Insulates a 393 V circuit board from the earthed steel case below and beside it, to IEC 62368-1. 200,000 a year.

Datum: x from the rear edge of the case's side walls, 11.2 in front of its vented rear face, y from mid-width, z from its underside; mm.

- Case: floor top z 0.76, walls y ±26.49.
- Cover: lowered last; its flanges hang inside the walls down to z 32.2, with inner faces at y ±25.68.
- Cover screws: reach in to y ±24.25 at x 117.3, 156.3 and 212.5, z 35.8.
- Board: x 14 to 242, y ±25.3, underside at z 5.
- Board leads: end at z 3.6; none beyond x 230.
- Board supports, 4.2 diameter: (18.5, −20.3), (18.5, 17.5), (86.3, 21.3), (115.3, −20.3), (160, −20.3), (236, 20.3).
- Fan: x 119.5 to 154, y below 14.7, full height.
- Latch spring: on the +y wall up to x 73.5, above z 14, with rivets that reach in to y 23.2; up to x 12, above z 11.
- Board tab: enters the −y wall from x 229.8, at z 5.
- Keying notch: +y side, beyond x 227.3, above z 32.

The choice is polycarbonate film V0, 0.4 mm thick, the least that the standard accepts for a single sheet of reinforced insulation. It is die-cut flat and folded hot into a trough, so floor and sides have no seam at the corners.

The sides rise to z 39 but lean in by 2°. Upright, they would stand where the cover's flanges come down. Leaning, they pass 0.3 mm inside the flanges' lower edges.

The outline follows the neighbours. The fan's space is cut right out. The +y side stops at z 14 along the latch. Both sides drop to z 31.4 at the cover screws and the keying notch, and the −y side drops to z 4 under the board's tab.

Four 6 mm holes and one of 4.6 mm pass the supports, the larger with 0.9 mm all round, and the board above then keeps the film from lifting out. The film ends at x 233, 0.9 mm short of the sixth support. The board's last 9 mm, which hold no leads, lie 4.2 mm above the bare floor.

The film doesn't drop straight in: the latch's rivets overhang its +y edge by 3.3 mm, so the low side there is pressed inward and tucked beneath.

The 4.6 mm hole, at x 115.3, leaves 0.2 mm all round and holds the film in place. The cut leaves only 0.2 mm beside the fan, so with 6 mm here too, the film could slide up to 0.7 mm under the fan's mounts.

The model, in FreeCAD:

```python
"""Liner."""

import FreeCAD as App
import Part
from FreeCAD import Vector
from math import cos, radians, sin, tan

LENGTH, WIDTH, HEIGHT = 243, 54.5, 40.8
T, R = 0.76, 0.8  # sheet, inner bend radius
OUTER = WIDTH / 2
INNER = OUTER - T
SCREW_X = (117.3, 156.3, 212.5)
FAN_Y = -5.9
ISOLATOR_W = 2 * (INNER + FAN_Y)  # the fan's rubber mounts, from the -y wall to WINDOW_Y
WINDOW_Y = FAN_Y + ISOLATOR_W / 2
FAN_CUT = (119.3, 154.3, WINDOW_Y + 0.2)
LEAF_CUT = (76, 22)  # room for the latch
POSTS = [(18.5, -20.3), (18.5, 17.5), (86.3, 21.3), (115.3, -20.3), (160, -20.3), (236, 20.3)]
LINER_T, LINER_X, LINER_Z, LINER_LOW, LINER_HOLE = 0.4, (13, 233), 39, 14, 6
LINER_LOCATOR = 4.6  # the hole at POSTS[3], which keeps the film from sliding under the fan's mounts
LINER_LEAN = 2  # degrees: its walls lean in, so that the cover's flanges pass outside them
LINER_NOTCHES, LINER_NOTCH_Z = [(SCREW_X[0] - 3.5, SCREW_X[1] + 3.5), (SCREW_X[2] - 3.5, LENGTH)], 31.4  # for the case screws and the keying notch
LINER_STEP = (228.5, 4)  # under the board's tab
LINER_Y = INNER - LINER_T / 2
LINER_TOP_Y = LINER_Y - (LINER_Z - T - LINER_T / 2) * tan(radians(LINER_LEAN))

# The centre of the bend between floor and wall
BEND_Y = LINER_Y - (R + LINER_T / 2) * tan(radians(45 + LINER_LEAN / 2))
BEND_Z = T + LINER_T + R
RIM_Y = LINER_T / 2 * cos(radians(LINER_LEAN))
RIM_Z = LINER_T / 2 * sin(radians(LINER_LEAN))


def bend(radius, angle):
    """A point on the bend, by its radius and its angle from +Y."""
    return Vector(LINER_X[0], BEND_Y + radius * cos(radians(angle)), BEND_Z + radius * sin(radians(angle)))


def block(x0, x1, y0, y1, z0, z1):
    """A box by its faces."""
    return Part.makeBox(x1 - x0, y1 - y0, z1 - z0, Vector(x0, y0, z0))


# Half the trough, mirrored to the other side
outer_bend = Part.Arc(
    Vector(LINER_X[0], BEND_Y, T),
    bend(R + LINER_T, (LINER_LEAN - 90) / 2),
    bend(R + LINER_T, LINER_LEAN),
).toShape()
inner_bend = Part.Arc(
    bend(R, LINER_LEAN),
    bend(R, (LINER_LEAN - 90) / 2),
    Vector(LINER_X[0], BEND_Y, T + LINER_T),
).toShape()
floor = Part.makePolygon([
    Vector(LINER_X[0], BEND_Y, T + LINER_T),
    Vector(LINER_X[0], 0, T + LINER_T),
    Vector(LINER_X[0], 0, T),
    Vector(LINER_X[0], BEND_Y, T),
])
wall = Part.makePolygon([
    bend(R + LINER_T, LINER_LEAN),
    Vector(LINER_X[0], LINER_TOP_Y + RIM_Y, LINER_Z + RIM_Z),
    Vector(LINER_X[0], LINER_TOP_Y - RIM_Y, LINER_Z - RIM_Z),
    bend(R, LINER_LEAN),
])
profile = Part.Wire(floor.Edges + [outer_bend] + wall.Edges + [inner_bend])
half = Part.Face(profile).extrude(Vector(LINER_X[1] - LINER_X[0], 0, 0))
liner = half.fuse(half.mirror(Vector(0, 0, 0), Vector(0, 1, 0))).removeSplitter()

liner = liner.cut(block(*FAN_CUT[:2], -OUTER, FAN_CUT[2], 0, HEIGHT))
liner = liner.cut(block(0, LEAF_CUT[0], 0, OUTER, LINER_LOW, HEIGHT))
liner = liner.cut(block(LINER_STEP[0], LENGTH, -OUTER, 0, LINER_STEP[1], HEIGHT))
for notch in LINER_NOTCHES:
    liner = liner.cut(block(*notch, -OUTER, OUTER, LINER_NOTCH_Z, HEIGHT))

for x, y in POSTS[:3] + POSTS[4:-1]:
    liner = liner.cut(Part.makeCylinder(LINER_HOLE / 2, LINER_T, Vector(x, y, T)))
locator = Part.makeCylinder(LINER_LOCATOR / 2, LINER_T, Vector(*POSTS[3], T))
result = liner.cut(locator).removeSplitter()
Part.show(result)
```
